Design the wheel that drives or guides the rubber track of a pool cleaning robot. Datum: its axis at its inboard face, z outward, in mm.
- Axle: 14 mm, stops at z 0.5 and 28.4. Two pressed bushes, 18 mm, 11 long, keyed, with 1.5 mm flanges 22 across. 39 N radial, 23 rpm.
- Drive from inside: 19-tooth pinion, module 1.5, centre distance 50.25, z 0.5 to 12; 4.5 N m peak at the wheel. Its shaft ends at z 14. A 15-tooth gear at 53.25 takes power off.
- Track: band's inner radius 72.3; 36 lugs a turn, reaching in to radius 69.4 from z 3, and to 64.5 from z 16.5 to 24.5.
- Cover: rim from z 25.5; five snap legs, 9 wide, outside radius 30, grip a web between z 15.8 and 19; their 0.8 mm barbs slope out below it, down to z 15.
- Screws behind the wheel, at radius 37, need a driver's way through.
- Under water; 80,000 a year.

Pinion, take-off gear and track all meet in this piece, so one moulding in glass-filled PP holds the ring gear, drum and hub in line. Both gears' centre distances give a ring of 86 teeth. At 4.5 N m its teeth carry 4.5 / 0.0645 = 70 N.

The drum has a radius of 69 mm over the ring gear, which leaves about 2.6 mm behind the teeth. Outboard of z 16 it steps down to 64 mm for the deep lugs, and the step guides the track. Its 36 teeth stand between the lugs.

The web lies from z 15.8 to 19, clear of the pinion's shaft. It has five windows for the cover's legs and ten 9 mm holes for the driver. Ten ribs stiffen it outside. The hub is 24 mm long, which leaves 0.9 mm of end play with both flanges. The gate is on a pad beside the hub, 13.6 mm off the axis, so the plastic runs about 59 mm to the near rim and 86 mm to the far one. Glass-filled PP can shrink out of round from that. The pinion's tips clear the ring's roots by only 0.375 mm, so the ring's runout must be measured on the first mouldings.

The model, in CadQuery:

```python
"""Wheel."""

from math import acos, cos, degrees, pi, radians, sin, tan
import cadquery as cq

WALL = 3
DRAFT = 0.7
SEAT_DRAFT = 0.55
COVE = 1.5
ROOT = 1
PRESS = 0.08  # interference of what is pressed into a moulding
MODULE = 1.5
RING_TEETH = 86
BACKLASH = 0.4


def lean(height, draft=DRAFT):
    return height * tan(radians(draft))


def turned(profile, angle=360):
    """A body of revolution about z from points (radius, height)."""
    return cq.Workplane("XZ").polyline(profile).close().revolve(angle, (0, 0, 0), (0, 1, 0))


def around(body, count, start=0):
    """Copies of a body, evenly turned about z."""
    return cq.Workplane("XY").polarArray(0, start, 360, count).eachpoint(lambda loc: body.val().moved(loc))


ACCESS_R, ACCESS_HOLES = 37, 10  # the shell's screws are reached through holes in the wheels
BAND_R = 72.3
WHEEL_TEETH = 36
DRUM_R, DRUM_WIDTH, WHEEL_FLANGE = 69, 25, 2.5
STEP_R = 64
STEP_Z = 16
WEB = (15.8, 19)
PETALS = 5
LEG_R = 30
LEG_WIDTH = 9


def sector(profile, width):
    """A piece of a ring, this wide at the snap legs' radius."""
    angle = degrees(width / LEG_R)
    return turned(profile, angle).rotate((0, 0, 0), (0, 0, 1), -angle / 2)


BUSH_D = 18
HUB_SPAN = (2.5, 26.5)
GATE_PAD = (13.6, 3.6)  # place and size of the pad on a rib where the wheel is gated, clear of the bush's flange


def toothed(teeth, z, grow=0.0):
    """The outline at z of the room inside an involute ring gear, 20 degrees; the first gap lies on x."""
    r, alpha = MODULE * teeth / 2, radians(20)
    base = r * cos(alpha)
    root, tip = r - 0.75 * MODULE, r + 1.25 * MODULE
    middle = (root + tip) / 2
    thick = pi * MODULE / 2 + BACKLASH / 2 + 2 * grow

    def involute(a):
        return tan(a) - a

    def at(radius, side, k):
        half = thick / 2 / r + involute(alpha) - involute(acos(base / radius))
        angle = 2 * pi * k / teeth + side * half
        return (radius + grow) * cos(angle), (radius + grow) * sin(angle)

    wire = cq.Workplane("XY", origin=(0, 0, z)).moveTo(*at(root, -1, 0))
    for k in range(teeth):
        wire = (
            wire.threePointArc(at(middle, -1, k), at(tip, -1, k))
            .lineTo(*at(tip, 1, k))
            .threePointArc(at(middle, 1, k), at(root, 1, k))
            .lineTo(*at(root, -1, k + 1))
        )
    return wire.close().val()


def gear(teeth, z0, z1):
    """The room inside a ring gear from z0 to z1; it is narrower at z1 by its draft, so the ring's own teeth are thicker there."""
    less = lean(abs(z1 - z0), 0.55) / 2
    return cq.Workplane(obj=cq.Solid.makeLoft([toothed(teeth, z0, less), toothed(teeth, z1, -less)], True))


def make_wheel():
    (w0, w1), (h0, h1) = WEB, HUB_SPAN

    wheel = turned([
        (50, 0), (BAND_R - 0.1, 0), (BAND_R - 0.1, WHEEL_FLANGE), (DRUM_R + 0.15, WHEEL_FLANGE),
        (DRUM_R, STEP_Z), (STEP_R, STEP_Z), (STEP_R - 0.1, DRUM_WIDTH), (STEP_R - 2.3, DRUM_WIDTH),
        (STEP_R - 2.5, w1), (12, w1), (11.8, h1), (0, h1), (0, h0), (11.7, h0), (12, w0),
        (STEP_R - 3, w0), (STEP_R - 2.8, STEP_Z - WALL), (50, STEP_Z - WALL),
    ])
    wheel = wheel.edges(cq.selectors.BoxSelector((-1, -1, w0 - 0.1), (1, 1, w0 + 0.1))).fillet(COVE)

    # ribs, with rounded roots all round the web's pockets
    rib = (
        cq.Workplane("XY", origin=((11 + STEP_R - 2) / 2, 0, w1))
        .rect(STEP_R - 2 - 11, 2)
        .extrude(DRUM_WIDTH - 0.5 - w1, taper=1)
    )
    wheel = wheel.union(around(rib, 2 * PETALS, 90 / PETALS))
    wheel = wheel.edges(
        cq.selectors.BoxSelector((-BAND_R, -BAND_R, w1 - 0.1), (BAND_R, BAND_R, w1 + 0.1), boundingbox=True)
    ).fillet(ROOT)

    # gate pad
    length = h1 - w1 + 1
    pad = cq.Solid.makeCone(
        GATE_PAD[1] / 2, GATE_PAD[1] / 2 + lean(length), length,
        cq.Vector(0, GATE_PAD[0], h1), cq.Vector(0, 0, -1),
    )
    wheel = wheel.union(cq.Workplane(obj=pad))

    # cored seats for the bushes, with their lead-ins
    d, depth = BUSH_D - PRESS, (h1 - h0) / 2
    seat = turned([
        (0, 0), (d / 2 + 0.5, 0), (d / 2 - lean(0.6, SEAT_DRAFT), 0.6),
        (d / 2 - lean(depth, SEAT_DRAFT), depth), (0, depth),
    ])
    wheel = wheel.cut(seat.translate((0, 0, h0))).cut(seat.mirror("XY").translate((0, 0, h1)))

    # keyways that keep the pressed bushes from turning
    play = 0.1
    key_depth = 2.8 + play
    keyway = cq.Workplane("XY").box(
        BUSH_D + 2 * (0.9 + play), 2 * (1.2 + play), key_depth, centered=(True, True, False)
    )
    wheel = wheel.cut(keyway.translate((0, 0, h0))).cut(keyway.translate((0, 0, h1 - key_depth)))

    # access holes
    wheel = wheel.cut(
        cq.Workplane("XY", origin=(0, 0, w0))
        .polarArray(ACCESS_R, 0, 360, ACCESS_HOLES)
        .circle(9 / 2)
        .extrude(w1 - w0)
    )

    # ring gear, clear of the hub
    hub_room = cq.Workplane("XY").circle(40 / 2).extrude(w0)
    wheel = wheel.cut(gear(RING_TEETH, 0, STEP_Z - WALL).cut(hub_room))

    # teeth round the drum
    def section(less):
        flank = [(STEP_R - 1, 2.1 - less), (DRUM_R - 1, 2.1 - less), (BAND_R - 0.05 - less, 1.6 - less)]
        return [*((u, -v) for u, v in flank), *reversed(flank)]

    tooth = (
        cq.Workplane("XY", origin=(0, 0, WHEEL_FLANGE))
        .polyline(section(0)).close()
        .workplane(offset=DRUM_WIDTH - WHEEL_FLANGE, origin=(0, 0, WHEEL_FLANGE))
        .polyline(section(0.23)).close()
        .loft(ruled=True)
        .cut(cq.Workplane("XY").circle((2 * DRUM_R - 1) / 2).extrude(STEP_Z - 1))
    )
    wheel = wheel.union(around(tooth, WHEEL_TEETH))

    # slots for the snap legs
    slot = sector(
        [(LEG_R - 3.2, w0), (LEG_R + 0.1, w0), (LEG_R + 0.1, w1), (LEG_R - 3.2, w1)], LEG_WIDTH + 0.6
    )
    return wheel.cut(around(slot, PETALS))


result = make_wheel()
```
